- Sits inside a pool robot's shell, carries the hinge pin of a side latch and closes the notch that the latch lies in.
- Datum: y from the centreline, z from the floor, x from the latch's middle.
- Pin: 2.5 x 60 mm, at y 96.4, z 105. Latch: 52 mm wide; two ribs on its back need a stop at y 90.1, z 64 to 67.
- Shell: 4 mm thick, 2.4 mm beside the notch, which is 54 mm wide and ends at z 111.5. Two posts end at z 135, at x ±18, y 84, for 2.9 mm screws from below.
- Two slots in the shell above the notch, 52 x 5 mm at z 118 and 127.5, are to be filled in the trim colour.
- The filter's frame below tops out at z 61.9 and must not lift.
- The sealed power unit reaches out to y 78.5.
- Pull on the pin: up to 72 N. Sun and chlorinated water; 40,000 a year.

One ASA moulding can do all of this, and its coloured bars stand the sun. A 2.3 mm back wall at y 90.1 closes the notch and stops the latch's ribs. Its foot ends at z 62.1, just 0.2 mm over the filter frame, so it also holds that down.

Cheeks at both ends carry the pin in holes 0.05 mm under its size, a light press. With 36 N on each cheek of about 3.6 mm, the bearing pressure is 36 / (2.5 × 3.6) = 4 MPa.

Above the notch the wall steps out over a shelf and follows the inside of the skin up to a plate under the two posts. Four gussets tie plate, wall and shelf together, because the pin's pull hangs on that plate. The two bars fill the slots and end 0.3 mm below the shell's face. They are grooved from behind to keep the wall thin.

The part in FreeCAD (millimetres):

```python
"""Latch bracket."""

import math
import FreeCAD as App
import Part
from FreeCAD import Vector

SPLIT = 62  # the shell stands on the tray's rim
WALL = 3.4
SLIM_DRAFT = math.tan(math.radians(0.6))  # on ribs and in bores
RIB_COVE = 1
SIDES = (1, -1)
# The shell's side: half plans (x, y) at each z, with x from the robot's middle.
# FLANK, WALL and REBATE_WALL leave out the frame that is raised 0.6 mm on the shell round the notch and the slots
FLANK = {50: [(-240, 145), (-96, 144.5), (-45, 104.3), (30, 104.3), (53.5, 132.4), (130, 132.4), (240, 126)],
         93: [(-240, 138), (-105, 142), (-54, 102.8), (31, 102.8), (56, 130), (135, 130), (240, 122)],
         110: [(-240, 130), (-117, 140), (-63, 100.8), (32, 100.8), (64, 128), (140, 128), (240, 119)],
         124: [(-240, 121), (-131, 135), (-76, 97.7), (33, 97.7), (78, 126), (145, 125.5), (240, 116)],
         135: [(-240, 112), (-142, 129), (-84, 94), (34, 94), (98, 123), (150, 122), (240, 111)],
         143: [(-240, 104), (-148, 122), (-88, 90.5), (35, 90.5), (120, 117), (158, 116), (240, 103)],
         151: [(-240, 95), (-152, 113), (-91, 86), (36, 86), (136, 108), (165, 107), (240, 93)],
         163: [(-240, 80), (-156, 98), (-94, 78), (38, 78), (150, 93), (175, 91), (240, 76)]}
LATCH_W = 52
LATCH_PIVOT = (96.4, 105)
NOTCH_TOP = 111.5
BAR_ZS, BAR_H = (118, 127.5), 5
BRACKET_W, BRACKET_Y, BRACKET_T, BRACKET_TOP, BRACKET_SCREW = 60, 90.1, 2.3, 135, (18, 84)
REBATE_WALL = 1.8  # the shell is thinner over the bracket's cheeks
GUSSET_XS = (-23.2, -12.8, 12.8, 23.2)
LATCH_PIN_D = 2.5


def between(table, at):
    """The points of a table at any station, on curves through its rows that never overshoot them."""
    keys = list(table)
    rows = [[v for point in table[k] for v in point] for k in keys]
    rates = [[(b - a) / (k1 - k0) for a, b in zip(r0, r1)] for k0, k1, r0, r1 in zip(keys, keys[1:], rows, rows[1:])]
    slopes = [rates[0], *([2 * p * q / (p + q) if p * q > 0 else 0 for p, q in zip(a, b)] for a, b in zip(rates, rates[1:])), rates[-1]]
    i = min(sum(k <= at for k in keys), len(keys) - 1) - 1
    h = keys[i + 1] - keys[i]
    t = (at - keys[i]) / h
    values = [(1 + 2 * t) * (1 - t) ** 2 * a + t * (1 - t) ** 2 * h * p + t * t * (3 - 2 * t) * b + t * t * (t - 1) * h * q
              for a, b, p, q in zip(rows[i], rows[i + 1], slopes[i], slopes[i + 1])]
    return list(zip(values[::2], values[1::2]))


def polygon(points):
    """A closed wire through points (x, y, z)."""
    corners = [Vector(*point) for point in points]
    return Part.makePolygon(corners + corners[:1])


def block(x0, x1, y0, y1, z0, z1):
    """A box whose sides lean in by SLIM_DRAFT from y0 to y1."""
    lean = SLIM_DRAFT * abs(y1 - y0)
    return Part.makeLoft([polygon([(x0 + d, y, z0 + d), (x1 - d, y, z0 + d), (x1 - d, y, z1 - d), (x0 + d, y, z1 - d)])
                          for y, d in ((y0, 0), (y1, lean))], True, True)


def along_x(points, x0, x1):
    """A section (y, z), drawn out from x0 to x1."""
    wire = points if isinstance(points, Part.Wire) else polygon([(0, y, z) for y, z in points])
    return Part.Face(wire).translated(Vector(x0, 0, 0)).extrude(Vector(x1 - x0, 0, 0))


def tapered(x0, x1, y0, y1):
    """All between x0 and x1, narrowing from y0 to y1."""
    lean = SLIM_DRAFT * abs(y1 - y0)
    return Part.Face(polygon([(x0, y0, 0), (x1, y0, 0), (x1 - lean, y1, 0), (x0 + lean, y1, 0)])).extrude(Vector(0, 0, 150))


def waist_y(z):
    return between(FLANK, z)[2][1]


def spline(points):
    curve = Part.BSplineCurve()
    curve.interpolate(points)
    return curve.toShape()


def waist_strip(z0, z1, inner, outer):
    """A section (y, z) that follows the waist from z0 to z1, between two distances from its skin."""
    heights = [z0 + (z1 - z0) * i / 6 for i in range(7)]
    a, b = ([Vector(0, waist_y(z) + out, z) for z in heights] for out in (inner, outer))
    return Part.Wire([spline(a), Part.LineSegment(a[-1], b[-1]).toShape(), spline(b[::-1]), Part.LineSegment(b[0], a[0]).toShape()])


def latch_pin(d, half):
    return Part.makeCylinder(d / 2, 2 * half, Vector(-half, *LATCH_PIVOT), Vector(1, 0, 0))


def bar_grooves():
    """They hollow the bracket's bars from behind, between its gussets."""
    return [along_x([(89, z - 0.8), (waist_y(z) - 2, z - 0.65), (waist_y(z) - 2, z + 0.65), (89, z + 0.8)], x0 + 1.3, x1 - 1.3)
            for z in BAR_ZS for x0, x1 in zip(GUSSET_XS, GUSSET_XS[1:])]


# It carries the latch's pin and closes its notch
half, shelf, skin = BRACKET_W / 2, NOTCH_TOP + 0.4, -WALL - 0.65
back, foot, (screw_x, screw_y) = BRACKET_Y - BRACKET_T, SPLIT + 0.1, BRACKET_SCREW


def plate(y0, y1, z, thick):
    """A level plate under z, thinning from y0 to y1."""
    lean = SLIM_DRAFT * abs(y1 - y0) / 2
    return along_x([(y0, z + lean), (y1, z - lean), (y1, z - thick + lean), (y0, z - thick - lean)], -half, half)


def in_cove(edge):
    """The long inner corners: round the notch, on the shelf and under the top plate."""
    c = edge.CenterOfMass
    if edge.Length <= half or c.y < back + 0.3:
        return False
    round_notch = abs(c.y - BRACKET_Y) < 0.01 and foot + 1 < c.z < shelf + 1
    on_shelf = shelf + 2 < c.z < shelf + 3
    under_top = BRACKET_TOP - 3 < c.z < BRACKET_TOP - 2
    return round_notch or on_shelf or under_top


front = waist_y(shelf) + skin - 1
bracket = Part.makeBox(BRACKET_W, BRACKET_T, shelf + 1 - foot, Vector(-half, back, foot))
bracket = bracket.fuse(along_x([(back, shelf - 0.05), (front, shelf + 0.1), (front, shelf + BRACKET_T + 0.1), (back, shelf + BRACKET_T - 0.05)], -half, half)).removeSplitter()
bracket = bracket.fuse(along_x(waist_strip(shelf + 0.1, BRACKET_TOP, skin - BRACKET_T, skin), -half, half)).removeSplitter()
edge = [(waist_y(z) - REBATE_WALL - 0.35, z) for z in (foot + 0.15, 75, 88, 100, NOTCH_TOP - 0.4)]
cheek = along_x([(back, foot), *edge, (front + 0.9, NOTCH_TOP - 0.3), (front + 0.7, shelf + 1), (back, shelf + 1)], -half, half)
bracket = bracket.fuse([cheek.common(tapered(x0, x1, back, 105))
                        for x0, x1 in ((-half - 1, -LATCH_W / 2 - 0.25), (LATCH_W / 2 + 0.25, half + 1))]).removeSplitter()
bracket = bracket.common(tapered(-half, half, back - 1, 105)).removeSplitter()
root, tip = waist_y(BRACKET_TOP) + skin - 1, screw_y - 5
top = plate(root, tip, BRACKET_TOP - 0.01, BRACKET_T).common(tapered(-screw_x - 6.6, screw_x + 6.6, root, tip))
bracket = bracket.fuse(top).removeSplitter()
bracket = bracket.makeFillet(RIB_COVE, [e for e in bracket.Edges if in_cove(e)])
for z in BAR_ZS:
    bar = block(0.1 - LATCH_W / 2, LATCH_W / 2 - 0.1, 90, 105, z - BAR_H / 2 + 0.1, z + BAR_H / 2 - 0.1)
    bracket = bracket.fuse(bar.common(along_x(waist_strip(z - BAR_H, z + BAR_H, skin - 1, 0.3), -half, half))).removeSplitter()
bracket = bracket.cut(bar_grooves())
gusset = along_x([(back + 0.3, shelf + 1), *((waist_y(z) + skin - 1, z) for z in (shelf + 1, 124, BRACKET_TOP - 1)), (tip + 1, BRACKET_TOP - 1), (tip + 1, BRACKET_TOP - 4)], -half, half)
bracket = bracket.fuse([gusset.common(tapered(x - 1, x + 1, front, tip)) for x in GUSSET_XS]).removeSplitter()
bracket = bracket.cut([Part.makeCylinder(1.6, 6, Vector(side * screw_x, screw_y, BRACKET_TOP - 3)) for side in SIDES])
bracket = bracket.cut(latch_pin(LATCH_PIN_D - 0.05, half + 1))

result = bracket.removeSplitter()
Part.show(result)
```
